On the hollow motor shaft of a robot joint, the cam of a strain-wave gear (bore 37 mm, driven by flats) must be kept from moving forwards, against an estimated 0.6 kN of thrust at the joint's 1500 Nm peak. The shaft has an M35 × 1.5 thread, 5.25 mm long, that starts at the shaft's end, 7 mm in front of the cam's face; a slower inner tube runs through it and carries a Ø30 sleeve, whose rear end lies 7.5 mm in front of the cam's face, and a 30 × 37 × 4 mm lip seal has to run on that sleeve so that gear grease stays out of the shaft. Screw heads on the gear's output turn past 12.5 mm in front of the cam, and the fastener must come off again for repairs.

Only 12.5 mm is free in front of the cam, so one piece does both jobs: it clamps the cam and houses the seal. It is 11.5 mm long, which leaves 1 mm to the passing screw heads.

The rear 6 mm is a full Ø48 ring. Its face bears on the cam from Ø37 to Ø47.4, about 690 mm², so 0.6 kN of thrust is under 1 MPa. The thread is 7.5 mm long and so covers all 5.25 mm of the shaft's, three and a half turns. It goes on with a medium-strength sealing thread locker, which keeps the nut from working loose as the motor reverses and grease from creeping along the thread into the shaft; a spanner still breaks it. In front of it a Ø37 seat, 4 mm deep, takes the seal and starts 0.5 mm beyond the shaft's end.

A hexagon within Ø48 would leave only 2.3 mm of wall round the seal. Instead, two flats 46 mm apart are milled on the nose, over the seal, where 4.5 mm of wall remains; the clamping face stays whole. The nut is turned and threaded from hollow 42CrMo4 bar, which keeps the fine thread sound through repeated removal, and blackened.

The model, in CadQuery:

```python
"""Large shaft nut."""

import cadquery as cq

EDGE = 0.5
FINE = 0.3
NUT_LEAD = 1.5

bore, d, grip = 35, 48, 6
nut_flats = 46
seal_d, seal_w = 37, 4  # in the nut

# Clamps the wave generator (the cam), whose face lies at z = -6; z points forwards.
# Its nose holds the seal that keeps the gear's grease out of the hollow shaft.
nose = NUT_LEAD + seal_w

part = (
    cq.Workplane("XY", origin=(0, 0, -grip))
    .circle(d / 2)
    .extrude(grip + nose)
    .edges("%CIRCLE")
    .chamfer(FINE)
    .faces(">Z")
    .workplane(origin=(0, 0, 0))
    .cboreHole(bore, seal_d, seal_w)
    .faces("<Z")
    .edges(cq.selectors.RadiusNthSelector(0))
    .chamfer(FINE)
    .faces(">Z")
    .edges(cq.selectors.RadiusNthSelector(0))
    .chamfer(EDGE)
)

flats = (
    cq.Workplane("XY")
    .rarray(nut_flats + d, 1, 2, 1)
    .box(d, d, d, centered=(True, True, False))
)

result = part.cut(flats)
```
